Design the turning bar that locks a cap over an arm opening of a glove box; a hand inside a sleeve works it with less than 4 N m. It sits on the shoulder of a pivot whose M8 thread reaches 11.3 mm into it, and holds two 5 mm stop pins, 10 mm either side of the axis, that project 5 mm toward the cap. From upright it turns 90 degrees onto two acetal ledges, whose tops lie 11.2 mm beyond the pivot's shoulder and whose inner edges are 84 mm from the axis, inside a bore of 98 mm radius; on the way it must draw the cap's seal together by 1.6 mm, against a force that grows to 68 N, and then stay put. The yearly need is 200.

The bar is a wedge and a grip in one. It is milled from acetal, which slides dry on the ledges.

At 186 mm long it bears on 9 mm of each ledge, and its rounded ends clear the bore by 5 mm. The underside has a 22 mm wide flat between two bevels that rise 2.5 mm in 9 mm. That is more than the 1.6 mm of squeeze, so the leading edge starts 0.9 mm clear of the ledge. With friction of 0.2 the bevel asks for about half the seal's force: 68 N x 0.5 x 0.088 m = 3.0 N m. Once the flat is on the ledge, nothing drives the bar back.

The hub stands 11.2 mm below the flat to meet the pivot. It takes a threaded insert in a 9 mm hole and the pins in holes 15 mm deep.

The grip is 31 mm wide at its waist and arches from 10 to 20 mm thick, so fingers can close on it. Beside the hub, bending is about 34 x 68.5 / (31 x 19² / 6) = 1.2 MPa.

CAD program (FreeCAD, mm):

```python
"""Port bar."""

import math

import FreeCAD as App
import Part
from FreeCAD import Vector

SIDES = -1, 1
GAP = 2
CAP_GAP = 3.4
PANE = 8
LEDGE_H = 6
NOTCH = (14, 3, 1.5)
CAP_T = 7
CAP_H = 15
BAR_L, BAR_W, BAR_WAIST, BAR_PAD = 186, 40, 31, 20
LAND, RAMP = 22, 2.5  # flat under the bar and rise of its lead-in bevels
PIVOT_L = CAP_H + 0.2
PIVOT_INSERT = (9, 12)
PIN_D = 5
PIN_R = 10
PIN_IN = 15
BAR_HUB = CAP_T + CAP_GAP + PANE + GAP + LEDGE_H - PIVOT_L
HUB_L, BAR_T, BAR_H = 40, 10, BAR_HUB + 20


def line(a, b):
    return Part.LineSegment(Vector(*a), Vector(*b)).toShape()


def arc(a, b, c):
    return Part.Arc(Vector(*a), Vector(*b), Vector(*c)).toShape()


def prism(edges, direction):
    return Part.Face(Part.Wire(edges)).extrude(direction)


def slot(length, width, height, x=0, z=0):
    r = width / 2
    c = length / 2 - r
    return prism([
        line((x - c, -r, z), (x + c, -r, z)),
        arc((x + c, -r, z), (x + c + r, 0, z), (x + c, r, z)),
        line((x + c, r, z), (x - c, r, z)),
        arc((x - c, r, z), (x - c - r, 0, z), (x - c, -r, z)),
    ], Vector(0, 0, height))


def holes(places, d, depth):
    return [Part.makeCylinder(d / 2, depth, Vector(x, y, 0)) for x, y in places]


def bar_outline():
    """Waisted, with ends that follow the bore."""
    pad = BAR_L / 2 - BAR_PAD
    w = BAR_W / 2
    end = math.sqrt((BAR_L / 2) ** 2 - w ** 2)
    return [
        arc((-pad, w, 0), (0, BAR_WAIST / 2, 0), (pad, w, 0)),
        line((pad, w, 0), (end, w, 0)),
        arc((end, w, 0), (BAR_L / 2, 0, 0), (end, -w, 0)),
        line((end, -w, 0), (pad, -w, 0)),
        arc((pad, -w, 0), (0, -BAR_WAIST / 2, 0), (-pad, -w, 0)),
        line((-pad, -w, 0), (-end, -w, 0)),
        arc((-end, -w, 0), (-BAR_L / 2, 0, 0), (-end, w, 0)),
        line((-end, w, 0), (-pad, w, 0)),
    ]


pad = BAR_L / 2 - BAR_PAD
top = BAR_HUB + BAR_T
bar = prism(bar_outline(), Vector(0, 0, 2 * BAR_H))

# the grip arches between two pads
y = -BAR_W
grip = prism([
    line((-BAR_L, y, 0), (BAR_L, y, 0)),
    line((BAR_L, y, 0), (BAR_L, y, top)),
    line((BAR_L, y, top), (pad, y, top)),
    arc((pad, y, top), (0, y, BAR_H), (-pad, y, top)),
    line((-pad, y, top), (-BAR_L, y, top)),
    line((-BAR_L, y, top), (-BAR_L, y, 0)),
], Vector(0, 2 * BAR_W, 0))
bar = bar.common(grip)

# flat underside with its bevels, drawn on past the sides of the bar
out = BAR_W - LAND / 2
section = Part.makePolygon([
    Vector(-BAR_L, -LAND / 2, BAR_HUB),
    Vector(-BAR_L, LAND / 2, BAR_HUB),
    Vector(-BAR_L, out, BAR_HUB + 2 * RAMP),
    Vector(-BAR_L, out, 2 * BAR_H),
    Vector(-BAR_L, -out, 2 * BAR_H),
    Vector(-BAR_L, -out, BAR_HUB + 2 * RAMP),
    Vector(-BAR_L, -LAND / 2, BAR_HUB),
])
bar = bar.common(Part.Face(section).extrude(Vector(2 * BAR_L, 0, 0)))

for s in SIDES:
    bar = bar.cut(slot(NOTCH[0], NOTCH[1], 2 * NOTCH[2], s * (BAR_L - BAR_PAD) / 2, top - NOTCH[2]))

bar = bar.fuse(slot(HUB_L, LAND - 2, BAR_HUB)).removeSplitter()
bores = holes([(0, 0)], PIVOT_INSERT[0], PIVOT_INSERT[1] + 1)
bores += holes([(s * PIN_R, 0) for s in SIDES], PIN_D - 0.05, PIN_IN)
for bore in bores:
    bar = bar.cut(bore)

result = bar.removeSplitter()
Part.show(result)
```
